Two small servo motors in a robot's wrist each drive a toothed belt. This part carries one motor and lets the fitter tension its belt. Measure from the motor's middle position.

- Motor: 60 mm square flange with a pilot 50 mm across and 3 mm high, and four 4.5 mm clear holes on a 70 mm circle at the corners. Its screws go in from the motor's side.
- Seat: a flat aluminium floor with a window of 67 x 63 mm, through which the motor hangs. M4 threads stand at 39.5 mm to either side along the belt and 9 mm to either side across it.
- Adjustment: 3 mm each way along the belt.
- The belt pulls with up to 400 N, 23 mm above the floor.
- The pulley's flange starts 16 mm above the floor.
- Closed, dry room. 800 a year.

The plate bridges the window and slides on the floor with the motor hanging from it. Four slots, 10.5 mm long and 4.5 mm wide, give the 3 mm of travel each way. Once the belt is tight, the four screws clamp the plate by friction.

The motor's screws come from below through plain holes, so the plate must hold the threads. In 4 mm of steel an M4 gets nearly six turns, and aluminium that thin would strip sooner. With 4 mm screw heads on top the stack is 8 mm high, half the room under the pulley.

The centre hole is 50.4 mm. It only clears the pilot, since the belt sets the position. The outline, 99 x 61 mm, follows the holes. It is laser cut, tapped in a jig and zinc plated.

The model, in build123d:

```python
"""Motor plate."""

import math
from typing import NamedTuple
from build123d import *

CLEAR = {3: 3.4, 4: 4.5, 5: 5.5, 6: 6.6, 8: 9, 10: 11, 12: 13.5, 16: 17.5}


def circle_of(place, pcd, count, start=0):
    return [place * Rot(0, 0, start + 360 * k / count) * Pos(pcd / 2, 0) for k in range(count)]


def corners(x, y):
    return [(x, y), (-x, y), (-x, -y), (x, -y)]


def wrap(circles, inset=0):
    """The face that a band encloses when it runs anticlockwise round circles (u, v, radius); a negative radius is a hollow."""
    rounds = [(Vector(u, v), r - inset) for u, v, r in circles]
    runs = []
    for (a, ra), (b, rb) in zip(rounds, rounds[1:] + rounds[:1]):
        out = (b - a).normalized().rotate(Axis.Z, -math.degrees(math.acos((ra - rb) / (b - a).length)))
        runs.append((a + out * ra, b + out * rb))
    edges = []
    for (a, b), (c, _) in zip(runs, runs[1:] + runs[:1]):
        edges += [Edge.make_line(a, b), Edge.make_tangent_arc(b, (b - a).normalized(), c)]
    return Face(Wire(edges))


class Bolts(NamedTuple):
    pcd: float
    count: int
    size: int
    start: float = 0

    def on(self, place=Location()):
        return circle_of(place, self.pcd, self.count, self.start)


class Motor(NamedTuple):
    """An AC servo: its flange lies on z = 0 and its shaft points up; stator, brake and encoder end that far below."""
    square: float
    flange: float
    pilot: float
    pilot_high: float
    cord: float  # of the O-ring round the pilot
    bolts: Bolts
    shaft: float
    shoulder: float
    tip: float
    key: float
    end_screw: int
    stator: float
    brake: float
    encoder: float
    brake_d: float
    encoder_d: float
    sockets: tuple  # (thread, out, across, below) for power with brake, and for the encoder


TINY = Motor(60, 7, 50, 3, 0, Bolts(70, 4, 4, 45), 11, 11, 29, 4, 4, 70, 100, 126, 56, 40, ((12, 21, 10, 113), (8, 21, -10, 113)))
MOTOR_PLATE = [(23, -23, 7.5), (43, -10, 6.5), (43, 10, 6.5), (23, 23, 7.5), (-23, 23, 7.5), (-43, 10, 6.5), (-43, -10, 6.5), (-23, -23, 7.5)]
MOTOR_PLATE_THICK, MOTOR_SLOTS, MOTOR_SLOT_LONG = 4, corners(39.5, 9), 6  # the slots tension the belt


def flat_piece(outline, thick, holes=(), windows=()):
    """A plate on z = 0: holes are (diameter, points), windows are outlines."""
    with BuildPart() as part:
        with BuildSketch():
            add(wrap(outline)) if isinstance(outline, list) else Circle(outline / 2)
            for d, points in holes:
                with Locations(*points):
                    Circle(d / 2, mode=Mode.SUBTRACT)
            for window in windows:
                add(wrap(window), mode=Mode.SUBTRACT)
        extrude(amount=thick)
    return part.part


def plan(places):
    return [tuple(place.position)[:2] for place in places]


slots = [[(u - MOTOR_SLOT_LONG / 2, v, CLEAR[4] / 2), (u + MOTOR_SLOT_LONG / 2, v, CLEAR[4] / 2)] for u, v in MOTOR_SLOTS]

result = flat_piece(MOTOR_PLATE, MOTOR_PLATE_THICK, [(TINY.pilot + 0.4, [(0, 0)]), (4, plan(TINY.bolts.on()))], slots)
```
